Design the fore-and-aft frame beside the cargo bay of a delivery drone. It carries a battery and one side of a landing leg's socket.

- Datum: front face of the main bulkhead (x forward) and ground (z), in mm.
- Room between the skins: z 227 to 356 at x 0, 219 to 393 at x 245, 245 to 394 at x 490, 302 to 353 at x 647.
- Main bulkhead: slot 30 high at z 295. Two 3 mm bulkheads cross at x 244.5 and 490.5, slotted from above down to z 280 and 320.
- Battery: 3.2 kg, x 174 to 474, z 249 to 381, standing against the inboard face; 119 N at 3.8 g. Two 20 wide straps at x 279 and 409 go round pack, shelf and frame.
- Its 4 mm shelf, underside at z 245, has 20 wide tongues at x 84, 199, 349 and 444.
- Leg socket, bonded outboard: x 0 to 41, z 254 to 324, M4 cross bolt at x 24, z 306. The leg can bend it with 117 N m.
- 80 a year.

A deep, thin web suits these loads, which lie mostly in its plane. I cut it by laser from 3 mm aircraft plywood, and its edges are glued to both skins.

The bulkheads are slotted from above, so this frame has slots from below and drops over them. A tenon at the rear enters the main bulkhead.

The first 45 mm stay solid, because the leg's socket is bonded there. Beyond that, five windows lighten the web. The first four start at z 260, above the shelf's four slots, so that the strip which carries the pack is unbroken by them. The third and fourth, beside the pack, end at z 368, 13 mm below its top.

Each strap has two slots of 24 × 3 mm, one just over the pack and one just under the shelf. The strap therefore pulls the pack against the web as well as down.

The model, in build123d:

```python
"""Longeron. Each pack's straps pass through it, over the pack and under the shelf.
Here x = 0 lies 159 ahead of the main bulkhead's front face; z is from the ground."""

import math
from bisect import bisect
from functools import cache
from build123d import *

LINES = [
    (0, 779, 349, -633, 270, 100, 130, 38, 14.5, 7, 3.3),
    (45, 722, 347, -631, 271, 99, 127, 38, 18, 7, 3.3),
    (110, 624, 338, -624, 272, 97, 115, 36, 21, 7, 3.3),
    (200, 499, 328, -600, 274, 88, 88, 32, 23, 6, 3.3),
    (300, 356, 320, -548, 278, 76, 58, 29, 20, 4, 3.3),
    (400, 218, 313, -492, 281, 63, 40, 29, 15, 1.5, 3.3),
    (500, 118, 307, -458, 283, 52, 31, 29, 12, 0.5, 2.6),
    (620, 38, 301, -462, 284, 43, 26, 30, 10, 0, 2.4),
    (800, -72, 294, -518, 287, 35, 22, 30, 8, 0, 2.4),
    (1050, -222, 286, -601, 294, 27, 18, 30, 6.5, 0, 2.4),
    (1300, -371, 278, -685, 301, 20, 14, 30, 5, 0, 2.4),
    (1400, -431, 277, -719, 304, 17, 13, 31, 4.4, 0, 2.4),
    (1450, -472, 279, -738, 306, 14, 11, 33, 3.4, 0, 2.4),
    (1480, -517, 283, -753, 308, 11, 9, 35, 2.4, 0, 2.4),
    (1500, -574, 289, -765, 309, 7, 7, 37, 1.6, 0, 2.4),
]
SEAM = 400
BODY_SKIN, WING_SKIN = 1.6, 1.1
BOND = 0.1  # glue line
SKY = 490
PLY = 3
FLOOR_T = 4
SLOT_PLAY = 0.1
WEB = 10
FRONT_X = 331.5
MID_X = 85.5
MAIN_X = -160.5
LONGERON_Y = 193.5
TENON = 30
SHELF_Z = 245
SHELF_TENONS = (-75, 40, 190, 285)
SHELF_TENON = 20
FRAME_TENON_Z = 295
MID_LAP_Z = 280
FRONT_LAP_Z = 320
LEG_SOCKET_REACH = 24
LEG_BOLT_Z = 306
BATTERY = (300, 40, 132)
BATTERY_STRAPS = (120, 250)
STRAP_W = 20
SHELF_TOP = SHELF_Z + FLOOR_T


@cache
def fairing_curves():
    """The rows of both sides, and the second derivatives of the spline through each column."""
    rows = [(-r[0], *r[1:]) for r in LINES[:0:-1]] + LINES
    bend = [[0.0] * len(r) for r in rows]
    for _ in range(40):
        for i, (a, b, c) in enumerate(zip(rows, rows[1:], rows[2:]), 1):
            g, h = b[0] - a[0], c[0] - b[0]
            bend[i] = [(6 * ((r - q) / h - (q - p) / g) - g * m - h * n) / (2 * (g + h)) for p, q, r, m, n in zip(a, b, c, bend[i - 1], bend[i + 1])]
        bend[0], bend[-1] = bend[1], bend[-2]
    return rows, bend


@cache
def station(y):
    """The row of LINES at any y."""
    rows, bend = fairing_curves()
    i = min(max(bisect([r[0] for r in rows], y) - 1, 0), len(rows) - 2)
    h = rows[i + 1][0] - rows[i][0]
    b = (y - rows[i][0]) / h
    a = 1 - b
    return [a * p + b * q + ((a**3 - a) * m + (b**3 - b) * n) * h * h / 6 for p, q, m, n in zip(rows[i], rows[i + 1], bend[i], bend[i + 1])][1:]


def contour(y, u):
    """x and z on the section at y. u is 0 at the leading edge, 1 at the trailing edge on top and -1 below."""
    x0, z0, x1, z1, rise, sink, crest, nose, reflex, edge = station(y)
    s, p, t, chord = u * u, crest / 100, rise if u > 0 else sink, x0 - x1
    w = s * (1 - p) / (s * (1 - p) + p * (1 - s))
    q, blunt = 4 * w * (1 - w), nose * p * chord / (2 * t * t * (1 - p))
    half = t * math.copysign(math.sqrt(abs(q * (q + blunt * (1 - q) * (1 - w) ** 2))), q) + s * edge / 2
    return x0 - chord * s, z0 + (z1 - z0) * s - 12 * reflex * s**4 * (1 - s) + math.copysign(1, u) * half


def slopes(y, u):
    """The outward normal (not of unit length), and how x and z change along the span."""
    (xa, za), (xb, zb), (xc, zc), (xd, zd) = contour(y, u + 1e-4), contour(y, u - 1e-4), contour(y + 0.5, u), contour(y - 0.5, u)
    run = math.hypot(xa - xb, za - zb)
    nx, nz, dx, dz = (za - zb) / run, (xb - xa) / run, xc - xd, zc - zd
    return nx, -(nx * dx + nz * dz), nz, dx, dz


def surface(y, u, depth=0.0):
    """The point of the section at y that lies depth under the outer face."""
    x, z = contour(y, u)
    if not depth:
        return x, y, z
    nx, ny, nz, dx, dz = slopes(y, u)
    k = depth / math.hypot(1, ny)
    return x - k * (nx - ny * dx), y, z - k * (nz - ny * dz)


@cache
def around(x, y, side, depth=0.0):
    """The u at which the upper (side 1) or lower (-1) face passes x."""
    low, high = 0.0, 1.06
    for _ in range(24):
        u = (low + high) / 2
        low, high = (u, high) if surface(y, side * u, depth)[0] > x else (low, u)
    return side * u


def height(x, y, side, depth=0.0):
    return surface(y, around(x, y, side, depth), depth)[2]


def skin(y):
    return BODY_SKIN if abs(y) <= SEAM else WING_SKIN


def steps(a, b, count):
    return [a + (b - a) * k / count for k in range(count + 1)]


def between(a, b):
    return Wire([a, Edge.make_line(a @ 1, b @ 1), b, Edge.make_line(b @ 0, a @ 0)])


def lengthwise(y):
    return Pos(0, y, 0)


def limits(place, s, thick=PLY):
    """Bottom and top of an upright plate at s along it, a glue line short of the skins."""
    faces = [(place * Pos(s, side * thick / 2)).position for side in (1, -1)]
    return max(height(p.X, p.Y, -1, skin(p.Y) + BOND) for p in faces), min(height(p.X, p.Y, 1, skin(p.Y) + BOND) for p in faces)


def web_outline(place, start, end, thick):
    places = [start + (end - start) * (1 - math.cos(t)) / 2 for t in steps(0, math.pi, 44)]
    edges = [limits(place, s, thick) for s in places]
    return Face(between(*(Edge.make_spline([(s, z[k]) for s, z in zip(places, edges)]) for k in (0, 1))))


def window(place, start, end, low=0, high=SKY, web=WEB):
    """A lightening hole that leaves a web along both skins."""
    ends = [(s, max(bottom + web, low), min(top - web, high)) for s in (start, end) for bottom, top in [limits(place, s)]]
    (a, a0, a1), (b, b0, b1) = ends
    with BuildSketch() as hole:
        Polygon((a, a0), (b, b0), (b, b1), (a, a1), align=None)
        fillet(hole.vertices(), min(14, int(0.4 * min(a1 - a0, b1 - b0, b - a))))
    return hole.sketch


def mortise(s, z, wide, high):
    return s - (wide + SLOT_PLAY) / 2, s + (wide + SLOT_PLAY) / 2, z - (high + SLOT_PLAY) / 2, z + (high + SLOT_PLAY) / 2


def lap(s, z0, z1, wide=PLY):
    return s - (wide + SLOT_PLAY) / 2, s + (wide + SLOT_PLAY) / 2, z0, z1


def tenon(s, way, z, high=TENON, long=PLY):
    return *sorted((s - way * 5, s + way * long)), z - high / 2, z + high / 2


def plate(place, start, end, thick=PLY, windows=(), cuts=(), tenons=(), holes=(), web=WEB):
    """An upright frame along x that fills the section between the skins. cuts, tenons: s0, s1, z0, z1; holes: s, z, diameter."""
    with BuildPart() as frame:
        with BuildSketch(Plane.XZ):
            add(web_outline(place, start, end, thick))
            for boxes, mode in ((tenons, Mode.ADD), (cuts, Mode.SUBTRACT)):
                for s0, s1, z0, z1 in boxes:
                    with Locations((s0, z0)):
                        Rectangle(s1 - s0, z1 - z0, align=Align.MIN, mode=mode)
            for hole in windows:
                add(window(place, *hole, web=web), mode=Mode.SUBTRACT)
            for s, z, d in holes:
                with Locations((s, z)):
                    Circle(d / 2, mode=Mode.SUBTRACT)
        extrude(amount=thick / 2, both=True)
    return frame.part


SHELF_MID = SHELF_Z + FLOOR_T / 2

start, pack_top = MAIN_X + PLY / 2, SHELF_TOP + BATTERY[2]
slots = [mortise(x, z, STRAP_W + 4, 3) for x in BATTERY_STRAPS for z in (SHELF_Z - 1.5, pack_top + 1.5)]

result = plate(lengthwise(LONGERON_Y), start, 488, windows=[(-114, -45, 260), (-30, 70, 260), (102, 200, 260, pack_top - 13), (215, 315, 260, pack_top - 13), (348, 445)],
             cuts=[lap(MID_X, 0, MID_LAP_Z), lap(FRONT_X, 0, FRONT_LAP_Z), *slots, *(mortise(x, SHELF_MID, SHELF_TENON, FLOOR_T) for x in SHELF_TENONS)],
             tenons=[tenon(start, -1, FRAME_TENON_Z)], holes=[(start + LEG_SOCKET_REACH, LEG_BOLT_Z, 4.3)])
```
